Two servos of an animatronic head stand on this plate, in view through a clear dome, so it should be round and tidy. A circle of 66.8 mm is free, as the eye frame ahead ends at y −33.4. Datum: its axis and underside; x left, y back.

- Deck below, ending at y −15: three M3 screws at (±20.5, −20) and (12, −27), dowels of 2 mm at (−6, −25) and (13, −19).
- Jaw servo, 40 × 20 mm, lying along y: case from y −20 to 20 and 18.1 mm up, lugs on a face at x 17.5, lower lug holes at y ±24, 23.1 mm up. Its lead leaves at x −5.5, y −20.4.
- Two pillars, 7 mm thick, at y ±24, 27 mm up: M3 screws from below at x −13.5, dowels at x 1.25, 1.2 mm ahead of their middle.
- A spring pulls down with 17 N on an M4 post at (0, 27).
- Two M3 screws, each locked by a nut, stand on the plate at (−24, −10) and (−24, 0).

100 a year.

The spring pulls 42 mm behind the deck's edge, so the plate works as a bracket under 0.7 N m. A disc of 6061-T6, 66 mm across and 27 mm high, is stiff enough and looks right under the dome. It is turned from bar, then milled.

A channel 41 mm wide takes the 40 mm servo with 0.5 mm at each end, and its floor is 18 mm up. The two lands left beside it carry the pillars. Their ends are cut back to x 17.5, where the servo's lower lugs are screwed on. A relief and a groove let the lead out.

A pocket 13 mm deep from below saves about 58 g and leaves 5 mm under the channel. The pillar screws are sunk in 6.5 mm holes from below. Two dowels fix the deck in place, so its screws only clamp. Each pillar has one dowel, and its screw's grip keeps it from turning.

A fine seam marks the foot of each land on the rim, and two M3 threads in the channel's floor take studs.

The model, in FreeCAD:

```python
"""Round plate. Here its axis stands at x = 0, y = 30, and its underside is z = -11."""

import FreeCAD as App
import Part
from FreeCAD import Vector

SIDES = (1, -1)
X, Y, Z = Vector(1, 0, 0), Vector(0, 1, 0), Vector(0, 0, 1)
PITCH = {2: 0.4, 2.5: 0.45, 3: 0.5, 4: 0.7, 5: 0.8}
LEAD_IN = 0.3


def point(place, x=0, y=0, z=0):
    return place.multVec(Vector(x, y, z))


def block(x0, x1, y0, y1, z0, z1):
    return Part.makeBox(x1 - x0, y1 - y0, z1 - z0, Vector(x0, y0, z0))


def peg(at, along, d, start, end):
    """A cylinder on the line through at, from start to end along it."""
    return Part.makeCylinder(d / 2, end - start, at + along * start, along)


def taper(at, along, d0, d1, start, end):
    return Part.makeCone(d0 / 2, d1 / 2, end - start, at + along * start, along)


def both_sides(corners):
    return corners + [(-c[0], *c[1:]) for c in reversed(corners)]


def lead_in(at, along, d):
    """The chamfer at the mouth of a hole."""
    return taper(at, along, d + 2 * LEAD_IN, d - 2 * LEAD_IN, 0, 2 * LEAD_IN)


def bored(bores):
    """What drill and tap take away."""
    out = []
    for kind, at, along, d, depth in bores:
        out.append(peg(at, along, d, 0, depth))
        if kind == "dowel":
            core, end = d - 0.2, depth + 0.5
            out += [lead_in(at, along, d), peg(at, along, core, depth, end), taper(at, along, core, 0, end, end + 0.3 * core)]
        if kind == "blind":
            core, end = d - PITCH[d], depth + 3 * PITCH[d]
            out += [peg(at, along, core, depth, end), taper(at, along, core, 0, end, end + 0.3 * core)]
    return out


def clearance(d):
    return {2: 2.4, 2.5: 2.9, 3: 3.4, 5: 5.5}[d]


SERVO_HALF = 10
SERVO_HOLES = [(x, y) for x in (-14, 34) for y in (-5, 5)]
SERVO_LEAD = (-10.4, 0, -23)
GROOVE_W = 4.4
GROOVE_DEEP = 2.3
DOWEL_D = 2
DOWEL_DEEP = 3.5
SPRING_HIGH = Vector(0, 57, -16)
SPRING_POST_D, SPRING_POST_IN = 4, 8
DECK_TOP = -11
DISC_Y, DISC_D, DISC_FLOOR, DISC_TOP, CHANNEL, LUG_X = 30, 66, 7, 16, 20.5, 17.5
DISC_SEAM_W, DISC_SEAM_DEEP = 0.5, 0.3  # a seam in the rim, along the foot of the two lands only
DISC_POCKET, DISC_POCKET_DEEP = both_sides([(26, -15, 5.5), (30.5, 0, 20), (26, 15, 5.5)]), 13  # corners (u, v, radius)
DISC_SCREWS, DISC_DOWELS = [(-20.5, 10), (20.5, 10), (12, 3)], [(-6, 5), (13, 11)]
DISC_STUDS = [(-24, 20), (-24, 30)]  # two screws stand on the channel's floor, each locked by a nut
JAW_SERVO = App.Placement(Vector(LUG_X, DISC_Y - 10, DISC_FLOOR + SERVO_HALF + 0.1), App.Rotation(Y, Z, X))
PILLAR_T = 7
PILLAR_SCREW_X = -13.5
PILLAR_DOWEL_X = 1.25
PILLAR_DOWEL_Y = -1.2
LEAD_X, _, LEAD_Z = point(JAW_SERVO, *SERVO_LEAD)
PILLAR_YS = [DISC_Y + s * (CHANNEL + PILLAR_T / 2) for s in SIDES]
PILLAR_SCREW_Z = DISC_TOP - 10
# kind, at, along, d, depth; kind: drill, dowel (reamed, blind), tap (through) or blind (tapped)
DISC_BORES = ([("blind", Vector(x, y, DECK_TOP), Z, 3, 6) for x, y in DISC_SCREWS]
              + [("drill", Vector(PILLAR_SCREW_X, y, DECK_TOP), Z, clearance(3), DISC_TOP - DECK_TOP) for y in PILLAR_YS]
              + [("blind", point(JAW_SERVO, *h), -X, 3, 6.5) for h in SERVO_HOLES[::2]]
              + [("dowel", Vector(x, y, DECK_TOP), Z, DOWEL_D, DOWEL_DEEP) for x, y in DISC_DOWELS]
              + [("dowel", Vector(PILLAR_DOWEL_X, y + PILLAR_DOWEL_Y, DISC_TOP), -Z, DOWEL_D, DOWEL_DEEP) for y in PILLAR_YS]
              + [("blind", Vector(0, SPRING_HIGH.y, DECK_TOP), Z, SPRING_POST_D, SPRING_POST_IN + 1.5)]
              + [("tap", Vector(x, y, DISC_FLOOR), -Z, 3, DISC_FLOOR - DECK_TOP - DISC_POCKET_DEEP) for x, y in DISC_STUDS])

axis = Vector(0, DISC_Y, 0)
part = peg(axis, Z, DISC_D, DECK_TOP, DISC_TOP)

seam = peg(axis, Z, DISC_D + 2, DISC_FLOOR, DISC_FLOOR + DISC_SEAM_W)
seam = seam.cut(peg(axis, Z, DISC_D - 2 * DISC_SEAM_DEEP, DISC_FLOOR - 1, DISC_FLOOR + DISC_SEAM_W + 1))
part = part.cut(seam)

for solid in (
    block(-40, 40, DISC_Y - CHANNEL, DISC_Y + CHANNEL, DISC_FLOOR, 20),
    block(LUG_X, 40, -10, 70, DISC_FLOOR, 20),
    block(LEAD_X - 4, LEAD_X + 4, -10, DISC_Y, DISC_TOP - 3, 20),
    block(LEAD_X, 40, DISC_Y - CHANNEL - GROOVE_DEEP, DISC_Y, LEAD_Z - GROOVE_W / 2, 20),
):
    part = part.cut(solid)
part = part.removeSplitter()

corners = [Vector(u, DISC_Y + v, DECK_TOP) for u, v, radius in DISC_POCKET]
pocket = Part.Face(Part.makePolygon(corners + corners[:1])).extrude(Z * DISC_POCKET_DEEP)
for u, v, radius in DISC_POCKET:
    middle = Vector(u, DISC_Y + v, DECK_TOP + DISC_POCKET_DEEP / 2)
    pocket = pocket.makeFillet(radius, [e for e in pocket.Edges if e.CenterOfMass.distanceToPoint(middle) < 0.01])
part = part.cut(pocket)

for solid in [peg(Vector(PILLAR_SCREW_X, y, 0), Z, 6.5, DECK_TOP, PILLAR_SCREW_Z) for y in PILLAR_YS] + bored(DISC_BORES):
    part = part.cut(solid)

result = part.removeSplitter()
Part.show(result)
```
